Cover over the middle of a high wing, where it crosses the cabin roof of an electric air taxi.

- Datum: ground level for heights; a cross-plane through the cabin for lengths.
- The cabin roof is cut away at a height of 2,050 mm, from 800 mm ahead of the datum to 1,080 mm behind it.
- The roof line to be continued stands at about 2,164 mm at the front cut and 2,191 mm at the rear.
- The cover is bonded to the roof's skin, which is 2.5 mm thick.
- The wing reaches from 680 mm ahead to 960 mm behind. Its top is highest at 2,199 mm, 24 mm ahead of the datum.
- Two aerials with 12 mm stems stand behind the wing, 150 mm either side of the middle and 1,020 mm behind the datum.
- Carries air loads only. Rain, sun, 200 km/h or more. 50 a year.

The fairing carries no wing load, so it only has to hold its shape in the airstream. I make it a single 2.5 mm shell of bakelite, pressed in a heated matched mould and painted. One piece avoids a seam along the top, and since it opens downward it leaves the mould straight.

Its surface continues the roof line, 3 mm further out, and peaks at 2,235 mm, 36 mm above the wing's highest point. Over the wing's crest only a strip about 670 mm wide remains, and ahead of and behind the wing it widens to close the roof.

The lower edge follows the wing's upper surface with a 1 mm gap, because two large bonded structures won't meet exactly. I have the gap filled with elastic adhesive sealant when the fairing is fitted: left open, it would let rain into the fuselage, and the shell's long edges could lift in the airstream. The aerial holes are drilled in a jig afterwards, square to the curved skin, so that the aerials sit flat.

Where the fairing meets the roof, it laps the skin by at least 25 mm, with 0.5 mm for the adhesive. Made exactly as large as the cut, it would have no room for tolerance or adhesive, and only its 2.5 mm edge to bond. The whole shell therefore lies 3 mm outside the roof line: a stepped rim would stand just as proud, and make the mould harder to build. The lap stops 2 mm short of the wing's leading and trailing edges, so that the fairing can be lowered past them; the sealant fills these gaps too.

The laps at front and rear are together about 2 m long, which gives 50,000 mm² of bond. At 200 km/h the airstream's pressure is 1.9 kPa. As suction on the whole shell, which is less than 2 m², it pulls with less than 4 kN, or 0.08 N/mm² on these laps alone. Even an elastic adhesive holds 1 N/mm², which leaves ample room for higher speeds.

The part in CadQuery (millimetres):

```python
"""Wing fairing."""

import math
import cadquery as cq

SKIN = 2.5
RIDGE = math.tan(math.radians(1))  # the roof's slope to each side of its middle, 1 degree
FUSELAGE = (
    (-3712, 0, 890, 890, 890, 2.2, 2.2), (-3650, 215, 775, 960, 890, 2.3, 2.3), (-3500, 385, 635, 1095, 900, 2.5, 2.6),
    (-3250, 545, 500, 1310, 920, 2.8, 2.9), (-2900, 680, 400, 1555, 960, 3.1, 3.2), (-2330, 795, 340, 1820, 1000, 3.4, 3.4),
    (-1700, 835, 325, 1990, 1030, 3.2, 3.5), (-1000, 840, 325, 2130, 1050, 3.0, 3.5), (-200, 810, 335, 2232, 1080, 3.0, 3.4),
    (600, 720, 375, 2225, 1180, 3.0, 3.2), (1300, 590, 610, 2170, 1380, 2.8, 2.7), (2000, 460, 930, 2100, 1550, 2.6, 2.4),
    (2800, 345, 1260, 2030, 1670, 2.4, 2.3), (3700, 265, 1470, 1975, 1730, 2.3, 2.3), (4600, 215, 1535, 1945, 1740, 2.2, 2.2),
    (5050, 160, 1590, 1895, 1742, 2.1, 2.1), (5290, 0, 1745, 1745, 1745, 2.0, 2.0))
STATION = 300  # step between the hull's sections, besides those that round its ends
SADDLE = (-800, 1080)  # the ends of the cut in the roof
ROOF_LAP, ROOF_BOND = 25, 0.5  # how far the fairing laps the roof's skin, and the adhesive between them
AERIAL_AT = (150, 1020)
WING_Z, CREST, CAMBER, BLUNT = 2050, 0.4, 0.62, 3  # the aerofoil
WING = (-680, 960, 240)  # leading edge, trailing edge, thickness
WING_JOINT = 975


def between(a, b, t):
    return a + (b - a) * t


def steps(a, b, count):
    return [between(a, b, k / (count - 1)) for k in range(count)]


def block(x=(-9000, 9000), y=(-9000, 9000), z=(-500, 5000)):
    return cq.Workplane(origin=(x[0], y[0], z[0])).box(x[1] - x[0], y[1] - y[0], z[1] - z[0], centered=False)


def fair(rows, keys):
    """A smooth curve through the rows that never overshoots them, as a function of keys."""
    rates = [[(v - u) / (k1 - k0) for u, v in zip(a, b)] for a, b, k0, k1 in zip(rows, rows[1:], keys, keys[1:])]
    slopes = [rates[0], *([2 * p * q / (p + q) if p * q > 0 else 0 for p, q in zip(a, b)] for a, b in zip(rates, rates[1:])), rates[-1]]

    def row(key):
        k = min(max(sum(q <= key for q in keys) - 1, 0), len(rows) - 2)
        h = keys[k + 1] - keys[k]
        t = (key - keys[k]) / h
        return [(1 + 2 * t) * (1 - t) ** 2 * a + t * (1 - t) ** 2 * h * p + t * t * (3 - 2 * t) * b + t * t * (t - 1) * h * q
                for a, b, p, q in zip(rows[k], rows[k + 1], slopes[k], slopes[k + 1])]
    return row


def hull(rows, wall=0.0):
    """A body along y, pointed at both ends; a negative wall grows it."""
    length = (rows[-1][0] - rows[0][0]) / 2
    centre = rows[-1][0] - length
    row = fair(rows, [math.asin(max(-1, min(1, (r[0] - centre) / length))) for r in rows])

    def point(angle, turn):
        _, w, keel, crown, mid, above, below = row(angle)
        u, v = abs(math.sin(turn)), math.cos(turn)
        n, high = (above, crown - mid) if v > 0 else (below, mid - keel)
        size = (u ** n + abs(v) ** n) ** (-1 / n)
        return cq.Vector(w * u * size, centre + length * math.sin(angle), mid + (high - RIDGE * w * u * size) * v * size)

    sections, tip, stations = [], 0.02, 24 + round((rows[-1][0] - rows[0][0]) / STATION)
    for k, angle in enumerate(steps(tip - math.pi / 2, math.pi / 2 - tip, stations)):
        points = []
        for turn in steps(1e-3, math.pi - 1e-3, 15):
            p = point(angle, turn)
            normal = (point(angle + 1e-4, turn) - p).cross(point(angle, turn + 1e-4) - point(angle, turn - 1e-4)).normalized()
            points.append(p + normal * wall)
        if k in (0, stations - 1):
            y = sum(p.y for p in points) / len(points)
            points = [cq.Vector(p.x, y, p.z) for p in points]
        for end in (0, -1):
            points[end] = cq.Vector(0, points[end].y, points[end].z)
        ways = [cq.Vector(side, 0, -RIDGE) * (a - b).Length for side, a, b in ((1, *points[:2]), (-1, *points[-2:]))]
        curve = cq.Edge.makeSpline(points, tangents=ways, parameters=list(range(15)), scale=False)
        arcs = [curve.trim(q, q + 1) for q in range(14)]
        sections.append(cq.Wire.assembleEdges(arcs + [arc.mirror("YZ") for arc in arcs[::-1]]))
    return cq.Workplane(obj=cq.Solid.makeLoft(sections, True))


def aerofoil(lead, trail, up, down, blunt, wall=0.0):
    """Points (chordwise, height) from the trailing edge over the top, round the nose and back; a negative wall grows it."""
    crest = between(lead, trail, CREST)
    sides = []
    for high in (up, down):
        side = [(crest - (crest - lead - wall) * math.cos(a), (high - wall) * math.sin(a)) for a in steps(0, math.pi / 2, 7)]
        sides.append(side + [(between(crest, trail, q), blunt + (high - blunt) * (1 - q ** 1.7) - wall) for q in steps(0, 1, 6)[1:]])
    return sides[0][::-1] + [(u, -v) for u, v in sides[1][1:]]


def closed(points):
    curve = cq.Edge.makeSpline(points, parameters=list(range(len(points))))
    arcs = [curve.trim(k, k + 2) for k in range(0, len(points) - 1, 2)]
    return cq.Wire.assembleEdges([*arcs, cq.Edge.makeLine(points[-1], points[0])])


def wing_section(x, wall):
    lead, trail, thick = WING
    profile = aerofoil(lead, trail - wall, thick * CAMBER, thick * (1 - CAMBER), BLUNT, wall)
    return closed([cq.Vector(x, y, WING_Z + z) for y, z in profile])


# It lies on the roof's skin round the cut; elastic adhesive sealant fills the gap to the wing.
body = hull(FUSELAGE, -ROOF_BOND - SKIN).intersect(
    block(y=(SADDLE[0] - ROOF_LAP, SADDLE[1] + ROOF_LAP), z=(WING_Z - ROOF_LAP, 3000)))
under_wing = block(y=(WING[0] - 2, WING[1] + 2), z=(0, WING_Z))  # no lap here, so that the fairing can be lowered past the wing
wing = cq.Workplane(obj=cq.Solid.makeLoft([wing_section(x, -1) for x in (-WING_JOINT, WING_JOINT)], True))

result = body.cut(hull(FUSELAGE, -ROOF_BOND)).cut(under_wing.union(wing))

# aerial holes, square to the skin
for way in (1, -1):
    start = cq.Vector(way * AERIAL_AT[0], AERIAL_AT[1], 3000)
    ray = cq.Edge.makeLine(start, start - cq.Vector(0, 0, 900))
    top = max(ray.intersect(body.val()).Vertices(), key=lambda v: v.Z)
    at = cq.Vector(top.X, top.Y, top.Z)
    normal = body.val().facesIntersectedByLine(start, cq.Vector(0, 0, -1))[0].normalAt(at)
    along = normal * -math.copysign(1, normal.z)
    drill = cq.Workplane(cq.Plane(origin=at, normal=along)).workplane(offset=-3).circle(12 / 2).extrude(3 + SKIN + 1)
    result = result.cut(drill)
```
